This gear carries a servo's horn and turns its sensor: 180° of travel, up to 55 mN m in short stalls, 200,000 a year. In mm from the wheel's lower face and its axis: a filled-nylon pinion with nine thick teeth, module 0.2 and 25°, 0.37 thick at the pitch circle, 2.3 over the tips and 1.4 at the roots, stands at x = −3.9 up to 2.6. Below, a gear's end at −0.1 takes the thrust. The sensor's 0.8 shaft runs in the case and is the gear's lower bearing. It reaches up to 2.3, with a flat leaving 0.6 from 0.5 upward, and must follow without play but carry no thrust. At the start of travel, which runs clockwise seen from the horn, the flat faces +x.

The cover has a bearing ring from 2.8 to 4.3, 3.34 inside and 4.3 outside, in a drum of 3.35 radius with its roof at 3.8. A block beside the ring fills 112° about −x and is there to stop the gear 10° past each end of travel. The horn sits at 4.5, with a 2.8 deep socket of 20 teeth, 3.17 over 2.77; its 1.4 screw reaches down to 3.8.

Gear, journal, spline and stop are one moulding in glass-filled PBT, which runs on the nylon pinion. The centre distance of 3.9 mm asks for 30 teeth. Their face is 2.6 mm wide, as the tooth force reaches 55 / 3.0 = 18 N.

The journal is 3.3 mm, above a thrust collar 0.1 mm high. Little more than 200° of the rim ever meshes, so a 48° lug fills four tooth gaps on the idle side and rises past the bearing ring to meet the block. The spline is 3.2 mm over its teeth, 0.03 mm more than the socket, so the horn stays on before its screw is driven.

The shaft's socket is round for its first 0.9 mm, where the shaft bends most. Above that, the shaft's flat crushes two small ribs by 0.04 mm and so has no play. It keeps 0.3 mm of room over tip and shoulder, and thrust goes through a hub 0.1 mm high into the gear below. A ring groove 1.4 mm deep cores the thick middle.

The part in CadQuery (millimetres):

```python
"""Output gear."""

import math
import cadquery as cq

CAP_H = 4
BODY_H = 6.5
COVER_H = 4.2  # upper seam to shoulder
TURRET_H = 3.1
DRAFT = 0.5
INSIDE_R = 0.2  # between walls and floors
LEAD_IN = 0.3  # at the mouths of seats and on spigots
SMALL_LEAD_IN = 0.15  # on both parts where they are too thin for more: axles and their bores, the ends of teeth
PLAY = 0.05  # on the diameter of a seat; centres are held to 0.02 and axles' bores to 0.005, as fine gears need
FILLED_PILOT = 0.85
TIP_ROOM = 0.5  # under a screw's tip
DECK_DROP = 0.4  # the deck lies under the upper seam, flush with the motor's face
PIN_BOSS_H = 0.15
OUTPUT_MODULE = 0.2
OUTPUT_TEETH = 30
OUTPUT_FORM = (OUTPUT_MODULE, 25, 1.85, 1.25, 0.8)
BACKLASH, TIP_CLEARANCE, ROOT_FILLET = 0.1, 0.18, 0.5  # in modules; the axles' plays add to the first two
WHEEL_1_H, WHEEL_2_H, WHEEL_3_H, OUTPUT_WHEEL_H = 0.6, 0.8, 1.1, 2.6
GAP = 0.25  # between wheels that overlap; each gear stands on the end of the pinion below it
FLOAT = 0.1  # endwise, for the whole stack on each axle
THRUST_HUB_R = 0.9
THRUST_HUB_H = 0.1
GATE_WELL_D, GATE_WELL_H = 0.7, 0.15  # the gates' stubs lie below the wheels' faces
GATE_R = 2.15
POT_SHAFT_D = 0.8
COLLAR_H = 0.1  # the output gear's thrust collar
ROOF_T = 0.5
COVER_Z = CAP_H + BODY_H
DECK_Z = COVER_Z - DECK_DROP
GEAR_1_Z = DECK_Z + PIN_BOSS_H
GEAR_2_Z = GEAR_1_Z + WHEEL_1_H + GAP
GEAR_3_Z = GEAR_2_Z + WHEEL_2_H + GAP
OUTPUT_Z = GEAR_3_Z + WHEEL_3_H + GAP
TOP_Z = COVER_Z + COVER_H + TURRET_H
ROOF_Z = TOP_Z - ROOF_T
HORN_Z = TOP_Z + 0.2
TRAVEL = 180  # for pulses of 500 to 2500 us; the horn lies flat at both ends and stands square to the flank at neutral
JOURNAL_D = 3.3
BEARING_R = 2.15  # outside of the cover's bearing ring
LUG_ANGLE, LUG_R = 48, (2.25, 3.2)  # the lug fills four tooth gaps that never mesh, and runs round the bearing ring
SPLINE_D, SPLINE_ROOT_D, SPLINE_TEETH, SPLINE_H = 3.2, 2.8, 20, 2.8
CORING_R, CORING_H = (1.1, 1.8), 1.4  # groove between hub and rim
SOCKET_H, SOCKET_ROUND_H, SOCKET_PLAY = 2.6, 0.8, 0.01  # for the potentiometer's shaft; round at the mouth, where the shaft bends most
FLAT = 0.6  # across the shaft's flat; at neutral the wiper is mid-track
CRUSH, CRUSH_RIB_R, CRUSH_RIB_Y = 0.04, 0.08, 0.18  # two ribs are crushed by the flat, so that the wiper follows without play
HUB_H = 4
HORN_SCREW_D = 1.4
HORN_SCREW_L = 4.5
HEAD_SEAT_H = 0.2
HORN_SCREW_Z = HORN_Z + HUB_H - HEAD_SEAT_H


def level(z):
    return cq.Workplane("XY", origin=(0, 0, z))


def polar(r, degrees):
    return r * math.cos(math.radians(degrees)), r * math.sin(math.radians(degrees))


def cone(z, bottom_r, top_r, height):
    return cq.Solid.makeCone(bottom_r, top_r, height, cq.Vector(0, 0, z))


def wheel_outline(z, form, teeth):
    """Involute teeth with rounded roots. A wheel has a gap on +X."""
    module, pressure_angle, pinion_thickness, pinion_addendum, addendum = form
    thickness = math.pi - pinion_thickness - BACKLASH
    pitch_r = module * teeth / 2
    base_r = pitch_r * math.cos(math.radians(pressure_angle))
    tip_r, root_r = pitch_r + module * addendum, pitch_r - module * (pinion_addendum + TIP_CLEARANCE)
    foot_r = max(base_r, root_r + module * ROOT_FILLET)

    def involute(r):
        angle = math.acos(min(base_r / r, 1))
        return math.tan(angle) - angle

    def flank(middle, side):
        radii = [foot_r + (tip_r - foot_r) * part for part in (0, 0.6, 1)]
        return [polar(r, middle + side * math.degrees(thickness / teeth + involute(pitch_r) - involute(r))) for r in radii]

    step = 360 / teeth
    outline = level(z).moveTo(*flank(0.5 * step, -1)[0])
    for k in range(teeth):
        rising, falling = flank((k + 0.5) * step, -1), flank((k + 0.5) * step, 1)
        outline = (
            outline.threePointArc(rising[1], rising[2])
            .lineTo(*falling[2])
            .threePointArc(falling[1], falling[0])
            .threePointArc(polar(root_r, (k + 1) * step), flank((k + 1.5) * step, -1)[0])
        )
    return outline.close()


def spline_outline(z):
    step = 360 / SPLINE_TEETH
    corners = ((SPLINE_D, -0.1), (SPLINE_D, 0.1), (SPLINE_ROOT_D, 0.4), (SPLINE_ROOT_D, 0.6))
    points = [polar(d / 2, (k + part) * step) for k in range(SPLINE_TEETH) for d, part in corners]
    return level(z).polyline(points).close()


def edge_break(r, z, size):
    """Ring that chamfers the top edge of a toothed shaft."""
    return (
        cq.Workplane("XZ")
        .polyline([(r - 2 * size, z + size), (r + size, z - 2 * size), (r + size, z + size)])
        .close()
        .revolve(360, (0, 0, 0), (0, 1, 0))
    )


shoulder, top = HORN_Z - OUTPUT_Z - PLAY, HORN_Z + SPLINE_H - OUTPUT_Z
socket_r, flat_x = (POT_SHAFT_D + SOCKET_PLAY) / 2, FLAT - POT_SHAFT_D / 2
gear = (
    level(OUTPUT_WHEEL_H)
    .circle(JOURNAL_D / 2)
    .extrude(shoulder - OUTPUT_WHEEL_H)
    .faces(">Z")
    .edges()
    .chamfer(SMALL_LEAD_IN)
    .union(level(OUTPUT_WHEEL_H).circle(BEARING_R).extrude(COLLAR_H))
    .union(spline_outline(OUTPUT_WHEEL_H).extrude(top - OUTPUT_WHEEL_H))
    .cut(edge_break(SPLINE_D / 2, top, LEAD_IN))
    .union(wheel_outline(0, OUTPUT_FORM, OUTPUT_TEETH).extrude(OUTPUT_WHEEL_H))
)

# Stop lug
lug_start, lug_end = (TRAVEL - LUG_ANGLE) / 2, (TRAVEL + LUG_ANGLE) / 2
lug = (
    level(0)
    .moveTo(*polar(LUG_R[0], lug_start))
    .lineTo(*polar(LUG_R[1], lug_start))
    .threePointArc(polar(LUG_R[1], TRAVEL / 2), polar(LUG_R[1], lug_end))
    .lineTo(*polar(LUG_R[0], lug_end))
    .threePointArc(polar(LUG_R[0], TRAVEL / 2), polar(LUG_R[0], lug_start))
    .close()
    .extrude(ROOF_Z - FLOAT - PLAY - OUTPUT_Z)
)
gear = gear.union(lug)

# Coring, and round it the well in which the gate lies
groove = (
    cq.Sketch()
    .push([(sum(CORING_R) / 2, CORING_H / 2)])
    .trapezoid(CORING_R[1] - CORING_R[0], CORING_H, 90 - 2 * DRAFT)
    .reset()
    .vertices(">Y")
    .fillet(INSIDE_R)
)
coring = cq.Workplane("XZ").placeSketch(groove).revolve(360, (0, 0, 0), (0, 1, 0))
well = (
    level(0)
    .circle(GATE_R + GATE_WELL_D / 2)
    .circle(GATE_R - GATE_WELL_D / 2 - INSIDE_R)
    .extrude(GATE_WELL_H)
)
gear = gear.cut(coring).cut(well)

# Thrust hub, and in it the socket for the potentiometer's shaft: round, then with a flat and its two crush ribs
flatted_h = SOCKET_H - SOCKET_ROUND_H
flatted = (
    level(SOCKET_ROUND_H)
    .circle(socket_r)
    .extrude(flatted_h)
    .cut(
        level(SOCKET_ROUND_H)
        .center(FLAT + 2 * SOCKET_PLAY, 0)
        .rect(2 * socket_r, 2 * socket_r)
        .extrude(flatted_h)
    )
    .cut(
        level(SOCKET_ROUND_H)
        .pushPoints([(flat_x - CRUSH + CRUSH_RIB_R, side * CRUSH_RIB_Y) for side in (-1, 1)])
        .circle(CRUSH_RIB_R)
        .extrude(flatted_h)
    )
)
gear = (
    gear.union(level(-THRUST_HUB_H).circle(THRUST_HUB_R).extrude(THRUST_HUB_H))
    .cut(level(-THRUST_HUB_H).circle(socket_r).extrude(THRUST_HUB_H + SOCKET_ROUND_H))
    .cut(cone(-THRUST_HUB_H, socket_r + SMALL_LEAD_IN, socket_r, SMALL_LEAD_IN))
    .cut(flatted)
    .cut(cone(SOCKET_ROUND_H, socket_r - PLAY, flat_x - CRUSH, LEAD_IN))
)

# Pilot hole of the horn screw
pilot_r = FILLED_PILOT * HORN_SCREW_D / 2
pilot_h = OUTPUT_Z + top - (HORN_SCREW_Z - HORN_SCREW_L - TIP_ROOM)
gear = (
    gear.cut(level(top).circle(pilot_r).extrude(-pilot_h))
    .cut(cone(top - LEAD_IN, pilot_r, pilot_r + SMALL_LEAD_IN, LEAD_IN))
)

result = gear
```
